We need 12,000 a year of the moving sealing ring for an iron gate valve. It sits in a groove in the disc and slides over a fixed seat, whose flat face runs from 50 to 64 mm across.

Take the sealing face as zero. The iron's front is 1 mm behind it and the groove's floor 4 mm behind. The groove is 58 mm outside. Its inner wall is 43 mm across at the floor and leans outward at 76° to the floor, so it is about 44.5 mm at the front. The ring has to go in past that edge and then never come out, at up to 225 °C, pressed on with as much as 5 kN and dragged along the seat at every stroke. A rolling tool is at hand; heating is not.

The overhanging inner wall is there to hold the ring, so the ring must enter slim and be spread under it. I turn it from C260 brass tube, which rolls cold without cracking and doesn't rust.

It starts 57.8 mm outside, with a square inner rim of 44.7 mm bore and 3 mm height, so it slips past the 44.5 mm edge. Rolling squeezes the rim down to 2 mm and drives it inward until it fills the dovetail. Hot, the ring bears on the outer wall; cold, it draws in on the dovetail.

The finished ring is 4 mm thick with a 48 mm bore. Its face ends at 57 mm inside a 0.5 mm chamfer, so it meets the seat over a band 3.5 mm wide, from 50 to 57 mm. The face is lapped after rolling.

The part in CadQuery (millimetres):

```python
"""Disc ring. The sealing face lies on z = 0; until it is rolled in, the ring clears its groove and the inner rim is taller."""

from math import radians, tan
import cadquery as cq

CHAMFER = 0.5
PLAY = 0.1  # between the unrolled ring and its groove's outer wall, on the radius
RING_D, RING_BORE, RING_T = 58, 48, 4
DOVETAIL_D, DOVETAIL, ROLLED_T = 43, 76, 2  # the ring is rolled solid into its groove: hot it bears on the outer wall, cold on the dovetail
RIM_BORE, RIM_T = 44.7, 3
DOVETAIL_SLOPE = 1 / tan(radians(DOVETAIL))


def turned(points):
    """A solid of revolution from its half section in the XZ plane."""
    return cq.Workplane("XZ").polyline(points).close().revolve(360, (0, 0), (0, 1))


rolled = True

r, bore, root = RING_D / 2 - (0 if rolled else PLAY), RING_BORE / 2, DOVETAIL_D / 2
if rolled:
    rim = [(root, RING_T), (root + ROLLED_T * DOVETAIL_SLOPE, RING_T - ROLLED_T), (bore, RING_T - ROLLED_T)]
else:
    rim = [(RIM_BORE / 2, RING_T), (RIM_BORE / 2, RING_T - RIM_T), (bore, RING_T - RIM_T)]

result = turned([(bore, 0), (r - CHAMFER, 0), (r, CHAMFER), (r, RING_T - CHAMFER), (r - CHAMFER, RING_T), *rim])
```
